- Rear half of a watertight camera pod that tilts by hand between two mast bars.
- The bars' inner faces are 72 apart. A nylon washer 1.6 thick lies inside each, and an M8 bolt comes through each bar on the tilt axis.
- Datum: the middle of that axis. The camera's collar bolts on 12 ahead of it, with a spigot 39.9 across and 6 long that carries an O-ring, and four M3 screws on a circle of 46.
- A cable gland, M12 x 1.5 with a flange of 19, enters from below. Its lead has to bend round to the camera.
- 0.49 MPa of water outside; the bolt and screw holes are wet.
- 150 a year.

I turn the barrel about its tilt axis, so that both friction faces come out square to it. It is 68.8 long, which with two washers fills the 72, and it swells from 28 at the ends to 60 in the middle, where the room is. It is 6061, anodised.

A flat 12 ahead of the axis takes the collar. Its bore of 40 is 6.5 deep, and a room of 30 goes on to 23 deep for the lead to bend in.

Keeping wet holes out of the dry room sets the rest. The M8 threads are blind, 11 deep. The gland sits on a flat 26 below the axis, and one M3 hole lies right over it. With the gland on the axis, its bore would run into that hole; set 3.5 further back, it leaves 2.5 of metal.

The model, in CadQuery:

```python
"""Pod barrel. The origin is the middle of the tilt axis; x runs along that axis, y up, and z ahead toward the camera."""

import math
import cadquery as cq

PITCH = {2: 0.4, 2.5: 0.45, 3: 0.5, 4: 0.7, 5: 0.8, 6: 1, 8: 1.25, 10: 1.5, 12: 1.5, 16: 1.5, 48: 1.5}
TAP_DRILL = {2: 1.6, 2.5: 2.05, 3: 2.5, 4: 3.3, 5: 4.2, 6: 5, 8: 6.8, 10: 8.5, 12: 10.5, 16: 14.5, 48: 46.5}
WASHER_T = 1.6
SEAL_LEAD = 0.8  # lead-in chamfer where an O-ring passes
BAR_X = 70
CRANK_IN = 34
POD_D = 58
POD_SPIGOT = 40
POD_PCD = 46
POD_FLAT = 12
POD_HALF = BAR_X - CRANK_IN - WASHER_T
POD_GLAND, GLAND_BACK = 26, 3.5  # the gland lies behind the pivot, which leaves 2.5 of metal to the wet screw hole over it
SIDES = (1, -1)


def turned(*points):
    """Half a section through (radius, z), revolved about Z."""
    return cq.Workplane("XZ").polyline(points).close().revolve(360, (0, 0), (0, 1))


def tapped(m, depth):
    """A blind thread; the tap drill goes two pitches further."""
    r, floor = TAP_DRILL[m] / 2, -depth - 2 * PITCH[m]
    return turned((0, 0), (m / 2, 0), (m / 2, -depth), (r, -depth), (r, floor), (0, floor - r * math.tan(math.radians(20))))


POD_SEAT = 6
POD_ROOM = 23


def pod_barrel_blank():
    barrel = (
        cq.Workplane("XZ")
        .moveTo(-POD_HALF, 0)
        .lineTo(-POD_HALF, 14)
        .threePointArc((0, POD_D / 2 + 1), (POD_HALF, 14))
        .lineTo(POD_HALF, 0)
        .close()
        .revolve(360, (0, 0), (1, 0))
    )
    for s in SIDES:
        barrel = barrel.cut(tapped(8, 11).rotate((0, 0, 0), (0, 1, 0), s * 90).translate((s * POD_HALF, 0, 0)))
    return barrel


barrel = pod_barrel_blank()
barrel = barrel.cut(cq.Workplane("XY").box(100, 100, 50, centered=(True, True, False)).translate((0, 0, POD_FLAT)))
barrel = barrel.cut(cq.Workplane("XY").box(100, 50, 100).translate((0, -POD_GLAND - 25, 0)))

r_spigot, seat = POD_SPIGOT / 2, POD_SEAT + 0.5
pocket = turned(
    (0, 0),
    (r_spigot + SEAL_LEAD, 0),
    (r_spigot, -SEAL_LEAD),
    (r_spigot, -seat),
    (15, -seat),
    (15, -POD_ROOM),  # room for the lead
    (0, -POD_ROOM),
)
barrel = barrel.cut(pocket.translate((0, 0, POD_FLAT)))

gland = cq.Workplane("XZ", origin=(0, -POD_GLAND, -GLAND_BACK)).circle(12 / 2).extrude(-POD_GLAND)
barrel = barrel.cut(gland)

for x, y in ((1, 0), (0, 1), (-1, 0), (0, -1)):
    barrel = barrel.cut(tapped(3, 5.5).translate((x * POD_PCD / 2, y * POD_PCD / 2, POD_FLAT)))

result = barrel
```
